Half of a toy car's bonnet and windscreen is at the same time the sole on which the robot stands. The datum is the ankle axis: x outward from the middle of the leg, y backward, z up. The sole covers the underside of a foot in two halves, which together reach from x −6.8 to 6.5. Their bosses leave a gap from x −2.2 to −0.8 at two places. At y 2.6, z −11.2 a 2.4 mm peg crosses it, and at y −38.8, z −7.6 a 2 mm screw does. The robot's legs spread, so each foot leans 6.25 degrees, with its inner edge tilted down. The floor is about 17 mm below the ankle, yet the bonnet has to slope toward the toe as a car's does. With its twin, the sole carries a 140 g figure that must stand on an 8 degree slope. Annual volume is 100,000.

A sloping bonnet makes a poor foot: at the toe the skin is several millimetres higher than at the heel, and the robot would tip forward. I leave the slope and add a fin under the front at the inner edge, 1.2 mm thick at the skin and 1.1 mm at its tip, which is 17 mm below the ankle. The heel comes down about as far, so the foot stands on two places some 55 mm apart, and the slope is still to be tried.

Two lugs fasten the sole. They are 1.4 mm thick where the foot's bosses close on them, one pierced 2.55 mm for the peg and the other 2.3 mm for the screw. No screw head shows on the bonnet.

The shell is ABS, 1.4 mm thick and polished, drawn downward. Two slides pierce the lugs, whose holes lie across the draw. Lamps and windscreen are sunk 0.35 mm.

CAD program (CadQuery, mm):

```python
"""Sole left."""

import math
import cadquery as cq

WALL = 1.4
DRAFT = 1.0
RELIEF = 0.35  # depth of the windscreen and lamps
PEG_HOLE_D = 2.55
CLEAR_D = 2.3
FOOT_IN = -6.8
TOE_SCREW = (-38.8, -7.6)
SOLE_PEG, SOLE_LUG_X = (2.6, -11.2), (-2.2, -0.8)
SOLE_DROP = 17.0
SOLE_SKIN = [
    (-56, (-11, -8.4), (1, -7.9, 3), (5.2, -7.1, 1), (7.4, -5, 0.6), (9, 13)),
    (-46, (-11, -12.4), (2, -11.8, 3), (6.4, -10.8, 1), (8.8, -8.4, 0.6), (10.4, 13)),
    (-35, (-11, -15), (2, -14.4, 3), (7, -13.2, 1), (9.6, -10.6, 0.6), (11.2, 13)),
    (-22, (-11, -15.9), (2, -15.2, 3), (7.6, -13.8, 1), (10.6, -11, 0.6), (12.2, 13)),
    (-11, (-11, -15.4), (2, -14.8, 3), (8, -13.6, 1), (11.2, -11, 0.6), (12.8, 13)),
    (-5, (-11, -16.2), (3, -16.4, 3), (9.6, -14.6, 1.6), (12.8, -11.4, 1), (14.2, 13)),
    (13.5, (-11, -16), (2.6, -18, 3), (9.6, -14.8, 1.6), (13, -10.4, 1), (14.6, 13)),
    (18, (-11, -12), (0.4, -12, 3), (6.4, -9.8, 1.6), (9.8, -5.6, 1), (11.4, 13)),
    (21.6, (-11, -3.4), (-4, -2.8, 2), (1, -1, 1.4), (4, 2, 1), (5, 13))]
SOLE_PROFILE = [(23, -4.6), (10, -3.8, 1), (6.4, -9.4, 6), (1, -12.8, 6), (-7.5, -13.2), (-9.5, -11.9), (-23, -12.1, 30), (-36, -11, 30), (-46, -8.6, 30), (-54, -6), (-54, -20), (23, -20)]
SLICES = 10  # steps of the loft between two rows of the skin


def outline(x, corners):
    """A wire across the x axis: a polygon whose corners (y, z, radius) are rounded; the first one is sharp."""
    points = [cq.Vector(*c[:2]) for c in corners]
    wire = cq.Workplane("YZ", origin=(x, 0, 0)).moveTo(*corners[0][:2])
    for k in range(1, len(corners)):
        p = points[k]
        into = (p - points[k - 1]).normalized()
        out = (points[(k + 1) % len(points)] - p).normalized()
        radius = corners[k][2] if len(corners[k]) > 2 else 0
        reach = radius * math.tan(into.getAngle(out) / 2)
        start, end = p - into * reach, p + out * reach
        wire = wire.lineTo(start.x, start.y)
        if reach:
            wire = wire.tangentArcPoint((end.x, end.y), relative=False)
    return wire.close()


def inset(corners, by):
    """The polygon moved inward by one distance for each side."""
    following = corners[1:] + corners[:1]
    hand = math.copysign(1, sum(a[0] * b[1] - b[0] * a[1] for a, b in zip(corners, following)))
    normals = [cq.Vector(a[1] - b[1], b[0] - a[0]).normalized() * hand for a, b in zip(corners, following)]
    moved = []
    for k, c in enumerate(corners):
        before, after = normals[k - 1], normals[k]
        shift = (before + after) * ((by[k - 1] + by[k]) / 2 / (1 + before.dot(after)))
        shift += (after - before) * ((by[k] - by[k - 1]) / 2 / max(1 - before.dot(after), 0.3))
        moved.append((c[0] + shift.x, c[1] + shift.y))
    return moved


def eased(rows):
    """Bezier control rows along a skin, three to a span, on curves through the given rows that never overshoot them."""
    flat = [[r[0], *(n for c in r[1:] for n in (*c, 0)[:3])] for r in rows]
    rates = [[(v - u) / (b[0] - a[0]) for u, v in zip(a, b)] for a, b in zip(flat, flat[1:])]
    inner = [[2 * p * q / (p + q) if p * q > 0 else 0 for p, q in zip(a, b)] for a, b in zip(rates, rates[1:])]
    ends = [[1.4 * r - 0.4 * s for r, s in zip(rates[k], inner[k])] for k in (0, -1)]
    slopes, controls = [ends[0], *inner, ends[1]], [flat[0]]
    for a, b, p, q in zip(flat, flat[1:], slopes, slopes[1:]):
        third = (b[0] - a[0]) / 3
        controls += [[u + third * s for u, s in zip(a, p)], [v - third * s for v, s in zip(b, q)], b]
    return [(r[0], [tuple(r[j:j + 3]) for j in range(1, len(r), 3)]) for r in controls]


def square_corner(corners):
    return [*corners, (corners[0][0], corners[-1][1], 0)]


def cross_section(controls, t):
    """The closed wire at t (0 to 1) along a span with four control rows."""
    weights = [(1 - t) ** 3, 3 * t * (1 - t) ** 2, 3 * t ** 2 * (1 - t), t ** 3]
    edges = []
    for patch in zip(*controls):
        points = [sum((p * w for p, w in zip(column, weights)), cq.Vector(0, 0, 0)) for column in zip(*patch)]
        edges.append(cq.Edge.makeLine(*points) if len(points) == 2 else cq.Edge.makeBezier(points))
    return cq.Wire.assembleEdges(edges)


def sole_skin(depth=0.0):
    """A car panel's body, lofted through its rows, depth below its surface."""
    stations = [(h, square_corner(corners)) for h, corners in eased(SOLE_SKIN)]
    sections = []
    for k, (h, corners) in enumerate(stations):
        (h0, before), (h1, after) = stations[max(k - 1, 0)], stations[min(k + 1, len(stations) - 1)]
        count, depths = len(corners), []
        for i in range(count):
            j = (i + 1) % count
            side = (cq.Vector(*corners[j][:2]) - cq.Vector(*corners[i][:2])).normalized()
            drift = cq.Vector(*((after[i][n] + after[j][n] - before[i][n] - before[j][n]) / (2 * (h1 - h0)) for n in (0, 1)))
            depths.append(depth * math.hypot(1, side.cross(drift).z))
        points = [cq.Vector(x, h, z) for x, z in inset(corners, depths)]
        ways = [points[(i + 1) % count] - points[i] for i in range(count)]
        blends = [min(c[2], 0.45 * ways[i - 1].Length, 0.45 * ways[i].Length) for i, c in enumerate(corners)]
        curves = []
        for i, p in enumerate(points):
            into, out, j = ways[i - 1].normalized(), ways[i].normalized(), (i + 1) % count
            if blends[i]:
                curves.append([p - into * blends[i], p, p + out * blends[i]])
            curves.append([p + out * blends[i], points[j] - out * blends[j]])
        sections.append(curves)
    faces = []
    for k in range(0, len(sections) - 1, 3):
        wires = [cross_section(sections[k:k + 4], n / SLICES) for n in range(SLICES + 1)]
        span = cq.Solid.makeLoft(wires)
        faces += [f for f in span.Faces() if f.BoundingBox().ylen > 0.1]  # without the ends of the span
    faces.append(cq.Face.makeFromWires(cross_section(sections[:4], 0)))
    faces.append(cq.Face.makeFromWires(cross_section(sections[-4:], 1)))
    return cq.Workplane(obj=cq.Solid.makeSolid(cq.Shell.makeShell(faces)))


def window(x0, x1, y0, y1, radius):
    """A rounded block that marks a window or lamp on the underside."""
    return (
        cq.Workplane("XY", origin=((x0 + x1) / 2, (y0 + y1) / 2, -20))
        .rect(x1 - x0, y1 - y0)
        .extrude(20 - 7.2)
        .edges("|Z")
        .fillet(radius)
    )


# lamps and windscreen
marks = (
    window(-5.6, 0.6, 18.6, 24, 0.4)
    .union(window(2.6, 6.4, 17.4, 24, 0.4))
    .union(window(-5, 8, -24, -12, 1))
    .cut(sole_skin(RELIEF))
)

sole = (
    sole_skin()
    .cut(marks)
    .cut(sole_skin(WALL))
    .intersect(outline(FOOT_IN - 0.1, SOLE_PROFILE).extrude(18 - (FOOT_IN - 0.1)))
)

# lugs
mid_wall = sole_skin(WALL / 2)
for (y, z), d in ((TOE_SCREW, CLEAR_D), (SOLE_PEG, PEG_HOLE_D)):
    lug = (
        cq.Workplane("XY", origin=(sum(SOLE_LUG_X) / 2, y, -17))
        .rect(SOLE_LUG_X[1] - SOLE_LUG_X[0] + 2 * 0.07, 6)
        .extrude(z + 2.7 + 17, taper=0.5)
        .cut(cq.Workplane("YZ", origin=(-4, y, z)).circle(d / 2).extrude(5))
    )
    sole = sole.union(lug.intersect(mid_wall))

# block before the outer half of the foot
toe = (
    cq.Workplane("XY", origin=(3.15, -49.7, -12))
    .sketch()
    .rect(5.7, 1.8)
    .vertices()
    .fillet(0.3)
    .finalize()
    .extrude(12 - 6.4, taper=DRAFT)
    .intersect(mid_wall)
)

# levels the foot
fin = (
    cq.Workplane("YX", origin=(FOOT_IN + 0.6, -33.5, -12))
    .rect(23, 1.3)
    .extrude(6, taper=DRAFT)
    .intersect(
        outline(FOOT_IN - 1, [(-24, -15), (-42.6, -SOLE_DROP, 0.3), (-43.4, -12.6), (-35, -14.2)]).extrude(3)
    )
)

result = sole.union(toe).union(fin)
```
